- A fixed stop for a swinging boom, one on each side of the yoke that carries it; 120 a year.
- Datum: the boom's upright swing axis. The yoke's flat cheek lies 188 mm to the side, parallel to the boom's middle position.
- The boom is 280 mm wide and must meet the stop at 61° from the middle.
- It meets a polyurethane buffer, 80 mm across and 20 mm thick, with an M12 stud 16 mm long, centred 290 mm out along the boom.
- Shock: 150 J, about 15 kN on average if the buffer gives 10 mm.
- Backing: on one side, 20 mm plates lie above and below, 140 mm apart. On the other, a level 10 mm plate meets the stop's back.

The buffer should be struck squarely, so the stop stands parallel to the boom at 60°. Its face is then 165 mm from the boom's centre line. Less the 20 mm buffer and the boom's half width of 140 mm, 5 mm remain, which is the last degree at 290 mm.

It is sawn from 140 x 20 mm S355 flat bar, which just fills the gap between the two backing plates. One end is mitred by 30° to sit flat on the cheek.

The bar is 214 mm long on its centre line and ends flush with the buffer. The M12 thread goes right through, 174 mm from the root. The buffer's force climbs from nothing, so its peak is at least twice the average, about 30 kN. On its own, the bar would see 30,000 x 174 / 9,333 = 559 MPa at the root, far above its yield of 345 MPa. The plates welded along it carry most of that bending.

Where two plates back the stop, their front edges stand 5 mm proud of its face, which leaves a ledge for the weld. They run on like that past its end, so the boom strikes them about 410 mm out once the buffer has given 9 mm, and the shock needs 10 mm. The stop can't cure this, as the 61° fix where its buffer stands. So the plates' designer is asked to cut both plates back by 5 mm past the stop's end, flush with its face. With that cut, the buffer can give 12 mm before the boom meets steel. The stop on that side isn't fit for the shock without it.

CAD program (CadQuery, mm):

```python
"""Arm web: the stop for the swinging boom.

The origin is not the swing axis but the middle of the bar's root, on the cheek. x runs out along the bar,
z is upright, and the buffer sits on the face at -y.
"""

from math import cos, radians, sin
import cadquery as cq

SWING_RANGE = 60
CAR_W = 376
CAR_X = CAR_W / 2
ARM_T = 20
ARM_GAP = 140
STOP_W = 175
STOP_L = 214
STOP_BUFFER_R = 290
STOP_R = (CAR_X - STOP_W * cos(radians(SWING_RANGE))) / sin(radians(SWING_RANGE))

mitre = ARM_T / 2 * cos(radians(SWING_RANGE)) / sin(radians(SWING_RANGE))
web = (
    cq.Workplane("XY")
    .polyline([(mitre, -ARM_T / 2), (STOP_L, -ARM_T / 2), (STOP_L, ARM_T / 2), (-mitre, ARM_T / 2)])
    .close()
    .extrude(ARM_GAP / 2, both=True)
)
bolt_hole = cq.Workplane("XZ").moveTo(STOP_BUFFER_R - STOP_R, 0).circle(12 / 2).extrude(ARM_T, both=True)

result = web.cut(bolt_hole)
```
